A drone's landing gear and camera mount need one base that ties four upright cross-plates together and bolts to the aircraft's flat belly through eight M3 stand-offs, 6 mm long and 5.5 mm across flats, placed where we like within 85 by 200 mm. Their M3 studs pass through the base and take nuts on the cross-plates' side. Measured forward from the rear face of the rearmost, the 1.5 mm cross-plates have their rear faces at 0, 83.5, 105 and 173.5 mm; each has two tabs, 16.6 mm long and 1.35 mm deep, centred 18 mm either side of the centreline, with an M3 nut held behind each tab's middle. A landing puts 135 N on each foot of the second and third plates, 126 mm out from the centreline; mass counts, and 1,000 are needed a year.

The base must pass the landing force from the cross-plates to the stand-offs by a short way. I rout it from 1.5 mm FR4, 73 × 181 mm. The landing stress is estimated at 100 MPa, a third of what FR4 bears.

Each tab gets an 18 × 1.7 mm slot with a 3.2 mm screw hole in its middle. The tab is shallower than the sheet, so the washer clamps the base and not the tab's end.

The stand-off holes lie 32 mm off the centreline and 3.5 mm from a cross-plate's face. That is as close as a nut of 2.75 mm half-width goes with a little room. The 6 mm stand-offs keep the 2.9 mm of screw head and washer off the belly.

Windows take out mass between the plates and leave rails of 4 and 6.5 mm. Round the second and third plates the sheet stays solid, apart from one 36 × 11 mm window between them. Two more M3 holes stand near the edges.

CAD program (FreeCAD, mm):

```python
"""Spine, the base. +y is forward, and y = 0 lies 1.5 mm behind the rearmost cross-plate's rear face; the cross-plates stand on the +z face, the belly is on the -z side."""

import FreeCAD as App
import Part
from FreeCAD import Vector

T = 1.5  # the base and the cross-plates; FR4 comes within 0.075, the foremost cross-plate's phenolic laminate within 0.15
SLOT_W = T + 0.2
LONG_SLOT = 18
M3_HOLE = 3.2
SPINE_SCREW_X = 18
REAR_Y, DECK_L, RIB_GAP = 1.5, 82, 20
MID_Y = REAR_Y + T + DECK_L
FRONT_Y = MID_Y + T + RIB_GAP
END_Y = 175
RIB_YS = (REAR_Y, MID_Y, FRONT_Y)
SPINE_W, SPINE_FROM, SPINE_TO = 73, -1.5, 179.5
SPINE_WINDOW_X, SPINE_WINDOW_W, SPINE_WINDOW_R = 20, 20, 3
SPINE_WINDOWS = [(14, 43), (47, 79), (117, 138), (142, 164)]
SPINE_MID_WINDOW_W, SPINE_MID_WINDOW = 12, (36, 11, 3)
SPINE_HOLE = (33, 45)
STANDOFF_X, STANDOFF_OFF = 32, 3.5  # a pair close beside each cross-plate; the holes take the stand-offs' studs
STANDOFF_YS = (*[y + T + STANDOFF_OFF for y in RIB_YS], END_Y - STANDOFF_OFF)
SIDES = (-1, 1)


def both_sides(points):
    return [(side * x, y) for x, y in points for side in SIDES]


def rounded_box(width, length, radius, x, y):
    """A box of thickness T with rounded upright edges, centred on (x, y)."""
    box = Part.makeBox(width, length, T, Vector(x - width / 2, y - length / 2, 0))
    return box.makeFillet(radius, [e for e in box.Edges if e.BoundBox.ZLength > T / 2])


def holes(diameter, points):
    return [Part.makeCylinder(diameter / 2, T, Vector(x, y, 0)) for x, y in points]


def slots(length, places, screwed=False):
    """Slots for another plate's tabs, with the hole for its T-slot screw in the middle."""
    r = SLOT_W / 2
    a = length / 2 - r
    outline = Part.Wire([
        Part.LineSegment(Vector(-a, -r, 0), Vector(a, -r, 0)).toShape(),
        Part.Arc(Vector(a, -r, 0), Vector(a + r, 0, 0), Vector(a, r, 0)).toShape(),
        Part.LineSegment(Vector(a, r, 0), Vector(-a, r, 0)).toShape(),
        Part.Arc(Vector(-a, r, 0), Vector(-a - r, 0, 0), Vector(-a, -r, 0)).toShape(),
    ])
    slot = Part.Face(outline).extrude(Vector(0, 0, T))
    if screwed:
        slot = slot.fuse(Part.makeCylinder(M3_HOLE / 2, T)).removeSplitter()
    return [slot.translated(Vector(x, y, 0)) for x, y in places]


def windows(size, places):
    return [rounded_box(*size, x, y) for x, y in places]


spine = rounded_box(SPINE_W, SPINE_TO - SPINE_FROM, 1, 0, (SPINE_FROM + SPINE_TO) / 2)
cuts = []
for start, end in SPINE_WINDOWS:
    cuts += windows((SPINE_WINDOW_W, end - start, SPINE_WINDOW_R), both_sides([(SPINE_WINDOW_X, (start + end) / 2)]))
    cuts += windows((SPINE_MID_WINDOW_W, end - start, SPINE_WINDOW_R), [(0, (start + end) / 2)])
cuts += windows(SPINE_MID_WINDOW, [(0, FRONT_Y - RIB_GAP / 2)])
cuts += slots(LONG_SLOT, both_sides([(SPINE_SCREW_X, y + T / 2) for y in (*RIB_YS, END_Y)]), screwed=True)
cuts += holes(M3_HOLE, both_sides([SPINE_HOLE, *[(STANDOFF_X, y) for y in STANDOFF_YS]]))

result = spine.cut(cuts)
Part.show(result)
```
